Three sockets look out through a window at the rear right corner of a balance's cast base; this part closes the window round them. It lies flush in a recess 2 mm deep and 44.5 mm high, open at the bottom, that runs 174 mm along the rear and 52 mm along the side round a corner of about 8 mm radius, on walls that lean inward 1° toward the bottom. The recess's two ends lean 1.5° toward the corner as they rise. From the recess's lower end on the rear wall, toward the corner and up, the sockets are centred at 48.5/25.9 mm (9-pin D-sub), 77.5/23.6 mm (USB-A) and 97/25.6 mm (5.5 x 2.1 mm power plug), and M3 threads at 9/26 and 144/26 mm. A foot wheel needs the lowest 3.5 mm free for 39 mm each way from the corner; the circuit board takes the plug forces, the outside is wiped, and 2,000 are built yearly.

With the plug forces taken by the board, this is a light cover, and I mould it in ABS as one even 2 mm wall. That thickness fills the recess, so the outside runs flush with the base. The wall follows the base's 1° lean and rounded corner, and 0.3 mm of air at its top and end edges lets it drop in without fitting.

Each socket gets its own opening, sized for the body of the plug and not just its metal: 34 x 17 mm for the D-sub, 17 x 10 mm for USB and 12 x 14 mm for power. Webs of 3.5 and 5 mm remain between them. A slide in the mould forms these openings, since they lie across the opening direction.

Two 3.4 mm holes take M3 screws with 0.4 mm of play. The lower edge is cut away at the corner to clear the foot wheel.

CAD program (CadQuery, mm):

```python
"""Port cover, drawn in its place on the balance.

The origin is the middle of the base at bench height; X runs right, Y to the rear, Z up.
The recess's lower end on the rear wall lies at x = 2, z = 14.
"""

import cadquery as cq

BASE_L = 354
BASE_W = 248
BASE_R = 8
BASE_DRAFT = 1
BASE_Z = 14
RIM_Z = 66
NOTCH, NOTCH_Z = 40, 17.5
COVER_Y, COVER_Z, COVER_T = 71, 58.5, 2
COVER_X, COVER_SCREWS, COVER_SCREW_Z = 2, (11, 146), 40
PORTS_X = 71
SERIAL_X, USB_X, JACK_X = 50.5, 79.5, 99
BOARD_T = 1.6
MAIN_AT = (PORTS_X, 85, 32)
RIGHT = (1, 0, 0)


def block(x, y, length, width, radius, z0, z1, draft):
    outline = cq.Sketch().rect(length, width).vertices().fillet(radius)
    plane = cq.Plane((x, y, z0), RIGHT, (0, 0, z1 - z0))
    return cq.Workplane(plane).placeSketch(outline).extrude(abs(z1 - z0), taper=draft)


def base_form(inset, bottom=BASE_Z):
    return block(0, 0, BASE_L - 2 * inset, BASE_W - 2 * inset, BASE_R - inset, RIM_Z, bottom, BASE_DRAFT)


def foot_notch():
    return block(BASE_L / 2, BASE_W / 2, 2 * NOTCH, 2 * NOTCH, 3, BASE_Z - 1, NOTCH_Z, 4)


def cover_patch(gap):
    """The part of the corner wall that the port cover takes."""
    patch = block(BASE_L / 2, BASE_W / 2, BASE_L - 2 * (COVER_X + gap), BASE_W - 2 * (COVER_Y + gap), 3, BASE_Z - 1, COVER_Z - gap, 1.5)
    return patch.cut(base_form(COVER_T, BASE_Z - 2))


def port_openings():
    # For a 9-pin D-sub with its screws 25 apart, a USB-A plug 12 x 4.5 and a 5.5 x 2.1 barrel plug
    top = MAIN_AT[2] + BOARD_T
    depth = COVER_T + 2
    wall = cq.Workplane("XZ", origin=(0, BASE_W / 2, 0))
    serial = wall.moveTo(SERIAL_X, top + 6.3).rect(34, 17).extrude(depth).edges("|Y").fillet(2)
    usb = wall.moveTo(USB_X, top + 4).rect(17, 10).extrude(depth).edges("|Y").fillet(1.5)
    jack = wall.moveTo(JACK_X, top + 6).rect(12, 14).extrude(depth).edges("|Y").fillet(1.5)
    screws = wall.pushPoints([(x, COVER_SCREW_Z) for x in COVER_SCREWS]).circle(1.7).extrude(depth)
    return serial.union(usb).union(jack).union(screws)


cover = (
    base_form(0)
    .intersect(cover_patch(0.3))
    .cut(foot_notch())
    .cut(port_openings())
)

result = cover
```
